A cable chain runs overhead beside a rolling door, in a trough that reaches out from the wall with no other support. This part is the trough's inner length.

x is from the wall, heights from the trough's underside.
- Root plate: its outer face is at x 10.
- Next length: begins at x 3,011, same section; a joint piece bolts to both sides with M8 at x 2,862 and 2,942, heights 22 and 82.
- Chain: 70 wide; its end is fixed by two M6 screws at x 2,581, 18 either side of centre.
- A 3 mm lid, welded in between the sides, closes the top up to x 2,450; it has a 76 mm hole at x 70 too. A cable bundle enters from below at x 70 through a bushing for a 76 mm hole.
- A sensor bracket bolts to the door's side with two M6 at x 205 and 245, height 55.
- Bending moment at the wall: 1.1 kNm.
- 12 a year.

A trough that carries itself needs upright sides, and the chain needs a flat floor. One folded U does both: 130 wide, 100 high, 3 mm S235, 2,999 long, with two bends. The 70 mm chain leaves room beside it for cables.

The weak place is the 76 mm cable hole near the wall, where floor and lid are both cut. The remaining section has a modulus of about 23,500 mm³, so 1.1 kNm gives 47 N/mm². Stress is low; sag is what the depth is for.

Laser cutting makes all holes in the flat: 9 mm for the joint's M8 bolts, 6.6 mm for the chain's screws, and two of 8.7 mm for M6 clinch nuts in the door's side, so the bracket can be bolted on without reaching inside. The beam ends 1 mm short of the joint's middle, which leaves a 2 mm gap to the next length.

CAD program (OpenSCAD, mm):

```openscad
// Root beam. The solid's x runs from the root plate's outer face, 10 from the wall; its z runs up from the underside.

$fn = 96;
eps = 0.1;

SIDES = [-1, 1];
BEND_R = 3;  // inside radius
CLEARANCE_6 = 6.6;
CLEARANCE_8 = 9;
CLINCH_HOLE = 8.7;
STAGE = 790;
WALL = 3 * STAGE;
OPEN_GAP = 1170;
PROUD = 60;  // the shut door stands out of the wall by this
REAR = OPEN_GAP + WALL;
BEAM_Z = 2370;
BEAM_W = 130;
BEAM_H = 100;
BEAM_T = 3;
BEAM_WAY_X = 70;  // for the cables, through floor and lid
BEAM_WAY_D = 76;
ROOT_T = 10;
SPLICE_X = 3010;
SPLICE_BOLTS = [for (dx = [-148, -68, 68, 148], dz = [22, 82]) [SPLICE_X + dx, BEAM_Z + dz]];
CAM_FLAT = [65, 425];
OPEN_SWITCH_X = REAR + CAM_FLAT[1] - 7;
SWITCH_PLATE_X = OPEN_SWITCH_X - 10;
CREEP = 100;  // the last of each stroke, at 8 mm/s
PROBE_X = [PROUD + CAM_FLAT[0] + CREEP, REAR + CAM_FLAT[1] - CREEP];  // the sensors at which the door begins to creep: to shut, to open
BRACKET_BOLT_Z = 2425;
BRACKET_BOLT_DX = 20;
BRACKET_BOLT_X = [for (x = [PROBE_X[0], PROBE_X[1], SWITCH_PLATE_X], s = SIDES) x + s * BRACKET_BOLT_DX];
CHAIN_START_X = 2620;
CHAIN_SCREW_DX = 39;
CHAIN_SCREW_DY = 18;


// A rectangle that stands on y = 0, with its lower corners rounded.
module round_bottomed(w, h, r) {
    hull() {
        for (s = SIDES)
            translate([s * (w / 2 - r), r])
                circle(r);
        translate([-w / 2, r])
            square([w, h - r]);
    }
}

// The section of the folded sheet.
module folded() {
    difference() {
        round_bottomed(BEAM_W, BEAM_H, BEND_R + BEAM_T);
        translate([0, BEAM_T])
            round_bottomed(BEAM_W - 2 * BEAM_T, BEAM_H, BEND_R);
    }
}

// A hole through the floor.
module floor_hole(d, x, y) {
    translate([x, y, -eps])
        cylinder(d = d, h = BEAM_T + 2 * eps);
}

// A length of the beam, from x0, with those of the beam's holes that fall on it.
module trough(x0, x1) {
    half = BEAM_W / 2;
    difference() {
        rotate([90, 0, 90])
            linear_extrude(x1 - x0)
                folded();

        // through both walls
        for (p = SPLICE_BOLTS)
            if (x0 < p[0] && p[0] < x1)
                translate([p[0] - x0, 0, p[1] - BEAM_Z])
                    rotate([90, 0, 0])
                        cylinder(d = CLEARANCE_8, h = BEAM_W + 2 * eps, center = true);

        // through the wall at +y only
        for (x = BRACKET_BOLT_X)
            if (x0 < x && x < x1)
                translate([x - x0, half + eps, BRACKET_BOLT_Z - BEAM_Z])
                    rotate([90, 0, 0])
                        cylinder(d = CLINCH_HOLE, h = BEAM_T + 2 * eps);
    }
}


difference() {
    trough(ROOT_T, SPLICE_X - 1);
    floor_hole(BEAM_WAY_D, BEAM_WAY_X - ROOT_T, 0);
    for (s = SIDES)
        floor_hole(CLEARANCE_6, CHAIN_START_X - CHAIN_SCREW_DX - ROOT_T, s * CHAIN_SCREW_DY);
}
```
